Two of these walls, one on each side, press a 24 mm thick stack of busbars together and carry off its heat; 800 are needed a year, within 370 m of wall of this height. From the housing's open end and the stack's middle, 3 mm aluminium covers lie above and below, 110 mm apart, with tongues 2.5 mm square at 17 out, 5 mm holes 30 out at 23 and 55 in, and 12 mm drain holes 47 out at 62 in, each with room for an M10 washer, 20 mm across; the lower one also has 6.6 mm holes 30 out at 40 in. Inside both covers, bolt heads on 12 mm washers stand 48.5 out at 16 in. A gasket needs the first 4 mm, and at the far end the next wall's web begins 84 in, behind a bracket that covers the seam from 20 out and whose leg fills 76.5 to 79.5 in. A short circuit pushes the wall outward with 0.6 MPa, and the stack's thickness scatters by some tenths.

What sizes this wall is the push of the bars. As a strip between the covers, an 8 mm web sees 0.6 × 110²/8 ÷ (8²/6) = 85 MPa, against 170 for 6063-T6. At 6 mm it would be 151, with little left for the places where the flanges are cut back.

The section is a channel with its back to the stack and 4 mm flanges pointing outward, where rivets and nuts can be reached. Grooves 4 mm wide and 3 deep in the web's edges take the covers' tongues, with 0.75 mm on each side for scatter; epoxy paste fills it. All this is constant along the length, so it is extruded.

At the box end the flanges stop 7.5 mm early to clear the bracket's leg, while the web runs on behind it to within 1.5 mm of the next wall. Scallops 6 mm deep clear the drain holes. Both flanges have the bolt hole, so the same piece, turned over, serves the other side. It is painted, with bare laps for earthing.

CAD program (build123d, mm):

```python
"""Branch channel: x runs inward from 4 mm inside the housing's open end, y outward from the stack's face, 12 mm from its middle; z = 0 at half height.
The plan is measured from the crossing of the busbars, 215 mm in from the open end. A cleat is the bracket over the seam,
and a riser the upright part of the upper cover beside it."""

import math
from build123d import *

Y = Vector(0, 1, 0)
Z = Vector(0, 0, 1)
TAP_LEG = 265
BRANCH_LEG = 215
ELBOW_LEG = 120
BOX = 140  # crossing to the inside of each riser
POLES = ("PE", "L1", "L2", "L3", "N")
LIVE = POLES[1:]
BAR_T, PE_T = 4, 2
MAIN_BAR_H, TAP_BAR_H = 100, 60
EPOXY, TAPE_T, TAPE_LAYERS = 0.25, 0.125, 2  # a seamless coat on each welded conductor, and layers of half-lapped tape over it
FILM = EPOXY + TAPE_LAYERS * 2 * TAPE_T
STACK_PITCH = BAR_T + 2 * FILM
STACK = PE_T + len(LIVE) * STACK_PITCH
BAR_R = 7  # inside of the stack at a corner
EDGE = 5  # from the live copper to the covers
LINK_GAP = 20  # links above the main bars
WALL = 3
LIP_OUT = 22
COVER_H = WALL + LIP_OUT
TONGUE_W, TONGUE_H, TONGUE_R = 2.5, 2.5, 0.5  # two tongues lock into the side walls, and take their thrust in a short circuit
TONGUE_OUT = 5  # from the stack
DRAIN_BACK = 62
TAP_SIDE_H = TAP_BAR_H + 2 * EDGE
MAIN_SIDE_H = MAIN_BAR_H + 2 * EDGE
BOX_SIDE_H = MAIN_SIDE_H + LINK_GAP + TAP_BAR_H
TAP_MID, MAIN_MID, BOX_MID = (COVER_H + h / 2 for h in (TAP_SIDE_H, MAIN_SIDE_H, BOX_SIDE_H))
FLANGE, FLANGE_T = 30, 4
WEB_T, WEB_R = 8, 3  # the webs hold the stack together in a short circuit, and bow too little to pry at flanges and rivets
BEDDING_T = 0.75  # beside each tongue, for the scatter of the stack and the welded covers; epoxy paste fills it
GROOVE_W, GROOVE_DEPTH = TONGUE_W + 2 * BEDDING_T, TONGUE_H + TONGUE_R
SCALLOP_L, SCALLOP_R, SCALLOP_DEPTH = 22, 10, 6  # the flanges clear an M10 washer at each drain hole
MITRE_R = BAR_R + 1  # the corner of two inner walls is rounded, to lie inside the bend of the stack
RISER_GAP = 1.5  # the top cover drops over the cleats with this much room at each riser, and is then shimmed
BOX_END = BOX - RISER_GAP
CLEAT_T = 3
END_SLOT = 4.5  # between a box wall's flange and the cleat
BOX_WEB = BOX_END - CLEAT_T - END_SLOT  # where the box walls end
BUTT_GAP = 1.5  # from there to the channels' webs, which run on behind the cleats
NOSE = BOX_WEB + BUTT_GAP
NOSE_L = BOX - NOSE
RIVET_HOLE = 5
RIVET_LINE = 30
BOTH = (-RIVET_LINE, RIVET_LINE)
BRANCH_RIVETS = [(x, y) for y in (160, 192) for x in BOTH]  # 55 and 23 in from the housing's open end
BRANCH_BOLTS = [(x, 175) for x in BOTH]
GASKET_GAP = 4
TAP_WEB, BRANCH_WEB, ELBOW_WEB = (leg - GASKET_GAP for leg in (TAP_LEG, BRANCH_LEG, ELBOW_LEG))  # where the channels end
M6_CLEAR = 6.6
BRANCH_CHANNELS = [Plane((s * STACK / 2, BRANCH_WEB, MAIN_MID), -Y, Z * s) for s in (1, -1)]


def on(seat, points):
    """Points of the plan, as (x, y) of the piece that lies on that seat."""
    return [tuple(seat.to_local_coords(Vector(x, y, seat.origin.Z)))[:2] for x, y in points]


def saw_cut(x, mitre=0, bevel=0):
    """A cut across a section at x, turned by mitre in the plan and by bevel in the side view."""
    return Plane((x, 0, 0), z_dir=(1, -math.tan(math.radians(mitre)), -math.tan(math.radians(bevel))))


def channel_section(height):
    with BuildSketch(Plane.YZ) as section:
        Rectangle(FLANGE, height, align=(Align.MIN, Align.CENTER))
        with Locations((WEB_T, 0)):
            RectangleRounded(FLANGE, height - 2 * FLANGE_T, WEB_R, align=(Align.MIN, Align.CENTER), mode=Mode.SUBTRACT)
        with Locations((TONGUE_OUT, 0)), GridLocations(0, height, 1, 2):
            RectangleRounded(GROOVE_W, 2 * GROOVE_DEPTH, TONGUE_R, mode=Mode.SUBTRACT)
    return section.sketch


height = MAIN_SIDE_H
length = BRANCH_WEB - NOSE
seats = BRANCH_CHANNELS
rivets = BRANCH_RIVETS
bolts = BRANCH_BOLTS
mitre = 0
drain = True
nose = BRANCH_WEB - NOSE

with BuildPart() as part:
    extrude(channel_section(height), length + 2 * FLANGE)
    split(bisect_by=saw_cut(length, mitre), keep=Keep.BOTTOM)
    if mitre < 0:
        with BuildSketch(), Locations((length - MITRE_R, MITRE_R)):
            Rectangle(MITRE_R, MITRE_R, align=(Align.MIN, Align.MAX))
            Circle(MITRE_R, mode=Mode.SUBTRACT)
        extrude(amount=height / 2, both=True, mode=Mode.SUBTRACT)
    if drain:
        with BuildSketch(), Locations((DRAIN_BACK - GASKET_GAP, FLANGE - SCALLOP_DEPTH + SCALLOP_R)):
            SlotOverall(SCALLOP_L, 2 * SCALLOP_R)
        extrude(amount=height / 2, both=True, mode=Mode.SUBTRACT)
    if nose is not None:
        with Locations((nose, WEB_T + FLANGE / 2)):
            Box(2 * NOSE_L, FLANGE, height, mode=Mode.SUBTRACT)
    if rivets:
        with Locations(*[(x, y) for x, y in on(seats[0], rivets) if y > 0]):
            Hole(RIVET_HOLE / 2)
    if bolts:
        with Locations(*[(x, y, -seat.z_dir.Z * height / 2) for seat in seats for x, y in on(seat, bolts) if y > 0]):
            Hole(M6_CLEAR / 2, FLANGE_T)

result = part.part
```
